- Lid over the pumps, valves and circuit board of a drone's fogger; opened in the field without tools.
- Box: 162 mm wide, and 299.6 mm long over its end plates, open on top. Walls and ends are 0.8 mm stainless.
- Datum: the box's top edge.
- A toggle latch at each end pulls down on a stud in the end plate, 8 mm below the datum. The latches are fixed on the lid.
- Engine brackets begin 22 mm below the datum on one side.
- Must shed spray and wash water, and stand the heat of an engine 48 mm from the box.
- 200 a year.

Heat and washing decide for stainless 304, in 0.8 mm sheet, cut by laser and bent twice. There is no tool to pay off over 200 lids.

The long sides have skirts, 12 mm high overall, which lead water past the box's edge and stop the lid from sliding sideways. They end 11 mm below the box's top, well above the engine brackets. The ends stay flat and flush with the end plates, because the latches reach down there. That also avoids corners to weld.

Inside the skirts the lid is 164 mm wide, 1 mm clear on each side. With an inside bend radius of 1 mm, exactly 162 mm of its underside is flat, so the walls bear on the flat only while the lid sits centred. Pushed 0.3 mm aside, it rides up one bend by 0.05 mm, which does no harm. There is no seal, so the ends keep out splashes but not a jet.

The model, in OpenSCAD:

```openscad
// Box lid.

$fn = 96;

BOX_W = 162;
BOX_L = 298;
BOX_T = 0.8;
BOX_BEND = 1;
LID_SKIRT = 12;

LID_W = BOX_W + 2 * (BOX_T + BOX_BEND);
LID_L = BOX_L + 2 * BOX_T;

eps = 0.01;

// An upright section from bottom to top, with its two top corners rounded.
module arch(width, bottom, top, radius) {
    hull() {
        translate([-width / 2, bottom])
            square([width, top - radius - bottom]);
        for (side = [-1, 1])
            translate([side * (width / 2 - radius), top - radius])
                circle(r = radius);
    }
}

// The section of the bent sheet: a flat top with a skirt down each side.
module section() {
    difference() {
        arch(LID_W, BOX_T - LID_SKIRT, BOX_T, BOX_BEND + BOX_T);
        arch(LID_W - 2 * BOX_T, BOX_T - LID_SKIRT - eps, 0, BOX_BEND);
    }
}

rotate([90, 0, 0])
    linear_extrude(height = LID_L, center = true)
        section();
```
